- Foot of a bench-mounted arm; carries its turning column, a motor, electronics and shell. 100 a year, dry indoor use.
- Datum: column axis, x to the rear, mm.
- Bench below: M6 screws come up at (-95, ±68) and (135, ±68). The underside lies flat on it.
- Column housing on top: six M5 screws on Ø99 at 45, 90, 135, 225, 270, 315°; two Ø4 dowels at 67.5 and 247.5°. It brings a 40 N m tipping moment.
- Held by screws from below: motor pillars, M5, (146 and 186, ±32); stop posts, M6, radius 80 at ±107.9°; shell standoffs, M4, (-88, ±88), (95, ±89), (180, ±58).
- Main board: M3 at (67 and 135, ±48). Drives: M3 at (9, -100), (61, -68), (9, 68), (61, 100), (-72, -42), (-104, 10). Sensor: M2 at (-40.5, ±5).
- Fits inside a shell: R129.8 about x = -12, tapering to about y = ±54 at its end, x = 224.8; side recesses from x = -49.5 to 51.5 beyond y = ±106.5.

Nearly everything here is a hole at a given place in a flat sheet, so I laser-cut the outline from S235 steel and drill the holes; a hundred a year needs no tool. The plate is 6 mm thick. That gives the bench's M6 screws one diameter of thread, and it leaves 2.6 mm of steel under the 3.4 mm deep countersinks of the stop posts' M6 screws. A 4 mm plate would leave 0.6 mm. The screws that hold posts, pillars and standoffs are countersunk, since the underside must lie flat on the bench.

The two dowel holes are reamed to 3.98 mm so that the pins stay put while the housing is lifted on and off. The outline keeps at least about 0.5 mm from the shell, which can then be lowered over the plate without rubbing. Zinc plating is enough in a dry room.

The part in FreeCAD (millimetres):

```python
"""Base plate."""

import math
import FreeCAD as App
import Part
from FreeCAD import Vector

BASE_X = -12
BASE_R = 133
BASE_WALL = 3
BASE_COVE = BASE_WALL / 2  # rounds the plate's corners where the side recesses meet the outline
TAIL_X, TAIL_Y, TAIL_R = 228, 56, 6
RECESS_X = (-47, 49)
RECESS_Y = 109
Z = Vector(0, 0, 1)
CLEAR = {2: 2.4, 2.5: 2.9, 3: 3.4, 4: 4.5, 5: 5.5, 6: 6.6}
PRESS = -0.02
SINK_D = {3: 6.72, 4: 8.96, 5: 11.2, 6: 13.44}  # ISO 10642 heads


def polar(r, angle, *more):
    return (r * math.cos(math.radians(angle)), r * math.sin(math.radians(angle)), *more)


def round_about(*discs):
    """The outline that a band takes round discs (x, y, r), given anticlockwise."""
    pairs = list(zip(discs, discs[1:] + discs[:1]))
    normals = [math.atan2(b[1] - a[1], b[0] - a[0]) - math.acos((a[2] - b[2]) / math.dist(a[:2], b[:2])) for a, b in pairs]
    on = lambda disc, t: Vector(disc[0] + disc[2] * math.cos(t), disc[1] + disc[2] * math.sin(t), 0)
    edges = []
    for (a, b), t, after in zip(pairs, normals, normals[1:] + normals[:1]):
        edges.append(Part.LineSegment(on(a, t), on(b, t)).toShape())
        edges.append(Part.Arc(on(b, t), on(b, t + (after - t) % math.tau / 2), on(b, after)).toShape())
    return Part.Face(Part.Wire(edges))


def hole(piece, spots, way, d, depth, lead=0):
    """Holes whose mouths lie at spots, on a face that looks along way; lead is the mouth's chamfer."""
    piece = piece.cut([Part.makeCylinder(d / 2, depth, Vector(s), -way) for s in spots])
    if lead:
        piece = piece.cut([Part.makeCone(d / 2 + lead, d / 2, lead, Vector(s), -way) for s in spots])
    return piece


def countersunk(piece, spots, way, m, depth):
    return hole(piece, spots, way, CLEAR[m], depth, (SINK_D[m] - CLEAR[m]) / 2)


def moved(spots, by):
    return [Vector(s) + by for s in spots]


def base_outline(inset=0):
    r = max(TAIL_R - inset, 1)
    x, y = TAIL_X - inset - r, TAIL_Y - inset * 0.66 - r * 0.66
    return round_about((BASE_X, 0, BASE_R - inset), (x, -y, r), (x, y, r))


SENSOR_HOLES = [(17, -5), (17, 5)]
LARGE_RING = (40, 30, 6)
SENSOR_GAP = 3.5


def sensor_holes(at):
    return [at.multVec(Vector(x, y, 0)) for x, y in SENSOR_HOLES]


DRIVE_HOLES = [(-26, -16, 0), (26, 16, 0)]
PLATE_T = 6
BENCH_HOLES = [(x, y, PLATE_T) for x in (-95, 135) for y in (-68, 68)]  # M6, screwed from under the bench
SHELL_POSTS = [(x, y * side, 0) for x, y in ((-88, 88), (95, 89), (180, 58)) for side in (-1, 1)]
MAIN_AT = (101, 0)
MAIN_HOLES = [(x, y) for x in (-34, 34) for y in (-48, 48)]
DRIVES_AT = [
    App.Placement(Vector(35, -84, PLATE_T), App.Rotation()),
    App.Placement(Vector(35, 84, PLATE_T), App.Rotation()),
    App.Placement(Vector(-88, -16, PLATE_T), App.Rotation(Z, 90)),
]
J1_MOTOR_X = 166
HOUSING_SCREWS = [polar(49.5, a, 14) for a in (45, 90, 135, 225, 270, 315)]
HOUSING_DOWELS = [polar(49.5, a, PLATE_T) for a in (67.5, 247.5)]
J1_SENSOR = App.Placement(Vector(-(LARGE_RING[0] / 2 + SENSOR_GAP), 0, PLATE_T), App.Rotation(Z, 180))
PEG_R, PEG_D, BUMPER_D = 80, 6, 16
STOP_ANGLE = 100 + math.degrees(2 * math.asin((PEG_D + BUMPER_D + 0.1) / 4 / PEG_R))
STOP_POSTS = [polar(PEG_R, side * STOP_ANGLE, PLATE_T) for side in (-1, 1)]
PILLARS = [(J1_MOTOR_X + x, y, PLATE_T) for x in (-20, 20) for y in (-32, 32)]


def main_posts():
    return [(MAIN_AT[0] + x, MAIN_AT[1] + y, PLATE_T) for x, y in MAIN_HOLES]


def drive_screws():
    return [at.multVec(Vector(*p)) for at in DRIVES_AT for p in DRIVE_HOLES]


def recesses(grow):
    blocks = []
    for side in (-1, 1):
        y0, y1 = sorted((side * (RECESS_Y - grow), side * 170))
        x0, x1 = RECESS_X[0] - grow, RECESS_X[1] + grow
        block = Part.makeBox(x1 - x0, y1 - y0, PLATE_T, Vector(x0, y0, 0))
        upright = [e for e in block.Edges if e.BoundBox.ZLength > PLATE_T / 2]
        blocks.append(block.makeFillet(3 + grow, upright))
    return blocks


def recess_corners(piece):
    """The upright edges in which the recesses' walls meet the outline."""
    upright = [e for e in piece.Edges if e.BoundBox.ZLength > PLATE_T / 2 and abs(e.CenterOfMass.y) > RECESS_Y + BASE_WALL + 1]
    return [e for e in upright if min(abs(e.CenterOfMass.x - x) for x in RECESS_X) < 2 * BASE_WALL]


def make_base_plate():
    plate = base_outline(BASE_WALL + 0.7).extrude(Z * PLATE_T)
    plate = plate.cut(recesses(BASE_WALL + 0.5))
    plate = plate.makeFillet(BASE_COVE, recess_corners(plate))
    plate = hole(plate, BENCH_HOLES, Z, 6, PLATE_T)
    plate = hole(plate, [(x, y, PLATE_T) for x, y, _ in HOUSING_SCREWS], Z, 5, PLATE_T)
    plate = hole(plate, HOUSING_DOWELS, Z, 4 + PRESS, PLATE_T)
    plate = hole(plate, main_posts() + drive_screws(), Z, 3, PLATE_T)
    plate = hole(plate, sensor_holes(J1_SENSOR), Z, 2, PLATE_T)
    plate = countersunk(plate, SHELL_POSTS, -Z, 4, PLATE_T)
    plate = countersunk(plate, moved(PILLARS, -Z * PLATE_T), -Z, 5, PLATE_T)
    plate = countersunk(plate, moved(STOP_POSTS, -Z * PLATE_T), -Z, 6, PLATE_T)
    return plate


result = make_base_plate()
Part.show(result)
```
